Please design the rear plate of a dredger's boom box. It joins two 6 mm steel flanks that stand 150 apart; ten a year.

Coordinates are (aft, up) from the foot pivot. The flanks' rear edge runs from about (61, 80) to a waist at (98, 550), then widens. Behind the box, cylinder eyes of 25 mm radius turn at (180, 700) and (220, 840), and must stay clear. The front plate is 5 thick, and its outer face runs (−42, 65), (−52, 735), (−175, 1,030). At the tip, (−260, 1,275), the stick swings: keep 240 mm away. The foot hub has a radius of 33.

The box carries 9 kNm at height 550, with a section modulus of 131,000 mm³ at the flanks' edge, 78 mm from its middle, and 100 kN of compression over 3,380 mm². Silt should be kept out as far as possible.

This plate is one flange of the box, so it must run unbroken past the waist. A single strip, 150 wide and 5 thick, is laser-cut and folded three times round a 6 mm inside radius.

The long leg rises 687 mm just inside the flanks' rear edge, leaving a land for the welds. A 35° bend at (102, 765) then leads it forward towards the tip, well clear of both cylinder eyes. At each end a leg of 87 or 93 mm turns in across the box. These cover its open ends and stop 3 mm short of the front plate, so the strip can be set in place without fitting. Left open, these two slots, each 150 long, would let silt in, so both are filled with sealant once the box is welded and painted. A lower leg of 83 mm would leave a slot of 7 mm, too wide for sealant alone, and the plate's 5 mm edge is too shallow to hold a foam cord under it.

At the waist its outer face lies 67 mm from the middle, where 9 kNm gives 69 × 67 / 78 = 59 MPa and the compression adds 30. S235 carries that easily, so a stronger steel would bring nothing here.

The part in build123d (millimetres):

```python
"""Boom back, drawn with x aft and y up. The foot pivot, the brief's datum, lies at (-810, 850)."""

from math import atan2, cos, degrees, dist, radians, sin, tan
from build123d import *

SKIN = 5
STEEL_BEND = 6
BOOM_GAP = 150
BOOM_BACK_PATH = [(-844, 930), (-757, 930), (-708, 1615), (-895, 1925), (-975, 1877)]  # both ends stop 3 short of the front plate, for sealant


def polar(radius, angle, centre=(0, 0)):
    return centre[0] + radius * cos(radians(angle)), centre[1] + radius * sin(radians(angle))


def heading(a, b):
    return degrees(atan2(b[1] - a[1], b[0] - a[0]))


def turn_at(a, b, c):
    """Degrees by which the path a, b, c turns to the left at b."""
    return (heading(b, c) - heading(a, b) + 180) % 360 - 180


def inset(path, by):
    """The path moved to its left."""
    turns = [0, *(turn_at(*three) for three in zip(path, path[1:], path[2:])), 0]
    ways = [heading(*path[:2]), *(heading(a, b) for a, b in zip(path, path[1:]))]
    return [polar(by / cos(radians(turn / 2)), way + turn / 2 + 90, point) for point, way, turn in zip(path, ways, turns)]


def joined(stretches):
    """A face inside arcs (three points), lines (two) and corners (one) that straight lines link up."""
    edges = []
    for this, following in zip(stretches, stretches[1:] + stretches[:1]):
        if len(this) > 1:
            edges.append(Edge.make_three_point_arc(*this) if len(this) == 3 else Edge.make_line(*this))
        if dist(this[-1], following[0]) > 1e-6:
            edges.append(Edge.make_line(this[-1], following[0]))
    face = Face(Wire(edges))
    return face if face.normal_at().Z > 0 else -face


def outline(*points):
    """A polygon. A corner's third number is its radius or, if negative, its chamfer."""
    stretches = []
    for before, point, after in zip(points[-1:] + points, points, points[1:] + points[:1]):
        size, turn, way = point[2] if len(point) > 2 else 0, turn_at(before, point, after), heading(before, point)
        if not size or abs(turn) < 1e-6:
            stretches.append([point[:2]])
            continue
        leg = size * tan(radians(abs(turn) / 2)) if size > 0 else -size
        crown = [polar(size / cos(radians(turn / 2)) - size, way + turn / 2 + (90 if turn > 0 else -90), point)] if size > 0 else []
        stretches.append([polar(-leg, way, point), *crown, polar(leg, way + turn, point)])
    return joined(stretches)


def strip(path, thickness, radius):
    """The section of a folded sheet, whose metal lies to the left of the path."""
    turns = [0, *(turn_at(*three) for three in zip(path, path[1:], path[2:])), 0]
    near = [(*point, turn and radius + thickness * (turn > 0)) for point, turn in zip(path, turns)]
    far = [(*point, turn and radius + thickness * (turn < 0)) for point, turn in zip(inset(path, thickness), turns)]
    return outline(*near, *far[::-1])


with BuildPart() as plate:
    with BuildSketch():
        add(strip(BOOM_BACK_PATH, SKIN, STEEL_BEND))
    extrude(amount=BOOM_GAP)

result = plate.part
```
